Two lead-acid batteries ride in the rear bay of a small electric kart and need a tray. Make one a year.

Datum: middle of the rear axle, x right, y forward.

- Two 16 mm tubes run fore and aft below the tray at x = −75 and 45.
- Batteries: 65 × 151 × 94 mm, 2.2 kg each, long side fore and aft, centred at x = −46.5 and 18.9, y = −9. They must not slide when the kart brakes.
- A hold-down strap has M4 screws at (−91, −20) and (63.4, −20).
- A speed controller and a switch bracket, under 1 kg together, stand at the left, with M4 screws at (−133.5, −62) and (−133.5, 34).
- A 3 mm brake plate hangs below at x = −11.5, y = 43 to 68. It brings up to 390 N, shared with a cross tube.
- Free room: y = −89 to 76.

Braking pushes the batteries forward, so the tray needs edges at front and rear and none at the sides, where the strap's legs stand. I fold two lips, 152 mm apart inside, which leaves 0.5 mm at each end of the batteries. At 16 mm they are high enough to catch the cases and leave the terminals free.

The same lips do a second job. The tray reaches 71 mm past the left tube's middle to carry the controller, and flat 1.5 mm sheet would nod there. The lips run across the tubes over the whole 214 mm and stiffen that overhang.

Laser cutting and two bends in DC01 suit one piece. The floor stays flat, so it can be welded to the tubes, the brake plate and the switch bracket. Four 4.5 mm holes take the strap and controller screws.

The model, in OpenSCAD:

```openscad
// Battery tray. x and y start at the middle of the rear axle; z = 0 is the tray's underside, 39 mm above it.

$fn = 96;
eps = 0.01;

SIDES = [-1, 1];
CLEAR_4 = 4.5;  // clearance hole, ISO 273
TRAY_T = 1.5;
TRAY_X = [-146, 68];
TRAY_Y = [-85, 67];
TRAY_LIP = 16;
BATTERY = [65, 151, 94];
BATTERY_X = [-46.5, 18.9];
STRAP_FOOT = 17;
STRAP_Y = -20;
CONTROLLER_AT = [-133.5, -14];
CONTROLLER_HOLES = 96;
STRAP_X = [BATTERY_X[0] - BATTERY[0] / 2 - 0.5, BATTERY_X[1] + BATTERY[0] / 2 + 0.5];
STRAP_SCREW_X = [STRAP_X[0] - STRAP_FOOT + 5.5, STRAP_X[1] + STRAP_FOOT - 5.5];

CONTROLLER_BOLTS = [for (side = SIDES) [CONTROLLER_AT[0], CONTROLLER_AT[1] + side * CONTROLLER_HOLES / 2]];
TRAY_HOLES = concat([for (x = STRAP_SCREW_X) [x, STRAP_Y]], CONTROLLER_BOLTS);

// The space between the lips, running on above them; the inside radius is one thickness.
module inside() {
    offset(r = TRAY_T) offset(delta = -TRAY_T)
        translate([TRAY_Y[0], TRAY_T])
            square([TRAY_Y[1] - TRAY_Y[0], 2 * TRAY_LIP]);
}

// The section of the bent sheet, cut off level at the top of the lips.
module folded() {
    intersection() {
        difference() {
            offset(r = TRAY_T) inside();
            inside();
        }
        translate([TRAY_Y[0] - 2 * TRAY_T, -TRAY_T])
            square([TRAY_Y[1] - TRAY_Y[0] + 4 * TRAY_T, TRAY_LIP + TRAY_T]);
    }
}

difference() {
    translate([TRAY_X[0], 0, 0])
        rotate([90, 0, 90])
            linear_extrude(TRAY_X[1] - TRAY_X[0])
                folded();
    for (p = TRAY_HOLES)
        translate([p[0], p[1], -eps])
            cylinder(d = CLEAR_4, h = TRAY_T + 2 * eps);
}
```
